Oil has to get from a cylinder to the accumulator fixed beside it, and this pipe carries half of the flow: up to 350 cm³/s in short bursts, at up to 377 bar.

Both ends go into cutting-ring couplings for pipe of 12 mm outside diameter, which take 10 mm of it. The datum is the pipe's stop in the cylinder's coupling, which opens straight outward. The stop in the accumulator's coupling lies 79 mm further out and 197 mm back along the cylinder, and that coupling opens forward, parallel to the cylinder. The accumulator is slid forward on to the pipe, which already sits in the cylinder's coupling, and only then screwed down. From then on both vessels move as one. Expect oil mist and scale. 300 a year.

The two couplings open at right angles and lie in one plane, so a single bend joins them: 79 mm out, 197 mm back.

I bend it cold from hydraulic steel tube, 12 by 2.5. At 377 bar the bore's wall sees 37.7 × (6² + 3.5²) / (6² − 3.5²) = 77 MPa, a third of what S235 yields at. The 7 mm bore passes 350 cm³/s at 9 m/s. That is fast, but it lasts only for bursts and over a short run.

The bend has a radius of 24, twice the diameter. It leaves 55 mm straight at one end and 173 at the other, far more than the couplings' 10 mm, so nuts and cutting rings sit on round, undistorted tube. A hose with straight ends would not do: for this pressure it usually wants a bend radius of 75 mm or more, beyond its stiff end fitting, and it has only 79 mm to turn in. An elbow end of the right height would take it round the corner, but nothing moves between the ends, so a hose gains nothing.

CAD program (build123d, mm):

```python
"""Upper pipe."""

from build123d import *

VESSEL_TO = 425
PORT_AT = 630
PIPE_D = 12
PIPE_WALL = 2.5
PIPE_BEND = 24
PORT_FACE = 46
PIPES = {"Upper": (-15, 133), "Lower": (20, 95)}  # lean from upright, height over the cylinder's axis at the accumulator
PIPE_JOG = (18, 62, 32)  # the lower pipe starts this much higher, and steps down so far back, over this length
FITTING_LENGTH, FITTING_GRIP = 18, 10


def pipe_run(name):
    """The corners of a pipe, from the cylinder's fitting up and back to the accumulator's."""
    inset = FITTING_LENGTH - FITTING_GRIP
    up, back = PIPES[name][1] - PORT_FACE - inset, PORT_AT - VESSEL_TO - inset
    step, start, length = PIPE_JOG
    return [(0, 0), *([(up + step, 0), (up + step, -start), (up, -start - length)] if name == "Lower" else [(up, 0)]), (up, -back)]


name = "Upper"

with BuildPart() as pipe:
    with BuildLine(Plane.XZ):
        FilletPolyline(*pipe_run(name), radius=PIPE_BEND)
    with BuildSketch(Plane.YZ):
        Circle(PIPE_D / 2)
        Circle(PIPE_D / 2 - PIPE_WALL, mode=Mode.SUBTRACT)
    sweep()

result = pipe.part
```
